The boom of a satellite's solar wing needs a local stiffener on its front face, between the root joint and the first panel hinge. The boom is an aluminium box tube, 50 mm wide, 25 mm deep in the direction of bending, with 3 mm walls; a 0.5 mm cover sheet is bonded to its front. Measured along the boom from the craft's centre, the sheet starts at 1045 mm and is cut away for the hinge from 1225 mm. During launch a support further out pushes on the boom with up to 0.9 kN, about 220 mm from the middle of the stiffened length. Eight a year, for use in vacuum from deep cold to full sun.

The stiffener should add depth, expand with the boom and need no holes in it. A piece of the same 50 by 25 by 3 mm tube in aluminium 6061-T6 does all three. It is sawn to 75 mm, from 1150 to 1225 mm, painted, and bonded on flat, with the bonded face masked.

Two tubes stacked with the sheet between them have 214,000 mm⁴ against 40,000 for the boom alone, over five times as much. Under 0.9 kN × 220 mm = 200 N m, and with no help from other parts, the stress at the middle of that length falls from 62 to 23 MPa at best. The box's ends carry nothing, so there the boom still bears the load alone: about 73 MPa at the inner end, 258 mm from the support, which is under a third of the alloy's yield. Outside the box nothing changes.

The bond has to bring the load in. The box takes about 4.9 kN, through half its length: 4,900/(37.5 × 50) = 2.6 MPa in shear, which a structural epoxy holds. It weighs 84 g.

The part in build123d (millimetres):

```python
"""Boom box. A length of the boom's own tube, which stiffens its root."""

from build123d import *

COARSE = {3: 0.5, 4: 0.7, 5: 0.8, 6: 1, 8: 1.25, 10: 1.5, 12: 1.75}
LEAD_IN = 0.5  # the chamfer at the mouth of a reamed hole
PANEL = 25
BOOM = (PANEL, 50, 3)  # thick, wide, wall
BOOM_BOX_Y = (1150, 1225)


def drill(bores):
    """Holes of any direction; under a blind thread the tap drill runs on for three pitches."""
    cutters = []
    for b in bores:
        mouth = Plane(b.at, z_dir=b.along)
        cutters.append(Solid.make_cylinder(b.d / 2, b.depth, mouth))
        if b.kind == "ream":
            cutters.append(Solid.make_cone(b.d / 2 + LEAD_IN, b.d / 2 - LEAD_IN, 2 * LEAD_IN, mouth))
        if b.kind == "tap" and not b.through:
            pitch = b.pitch or COARSE[b.d]
            cutters.append(Solid.make_cylinder((b.d - pitch) / 2, 3 * pitch, mouth.offset(b.depth)))
    add(cutters, mode=Mode.SUBTRACT)


def box_tube(start, end, bores=()):
    with BuildPart() as tube:
        with BuildSketch(Plane.XZ.offset(-start)):
            Rectangle(*BOOM[:2])
            Rectangle(BOOM[0] - 2 * BOOM[2], BOOM[1] - 2 * BOOM[2], mode=Mode.SUBTRACT)
        extrude(amount=start - end)
        if bores:
            drill(bores)
    return tube.part


result = box_tube(*BOOM_BOX_Y)
```
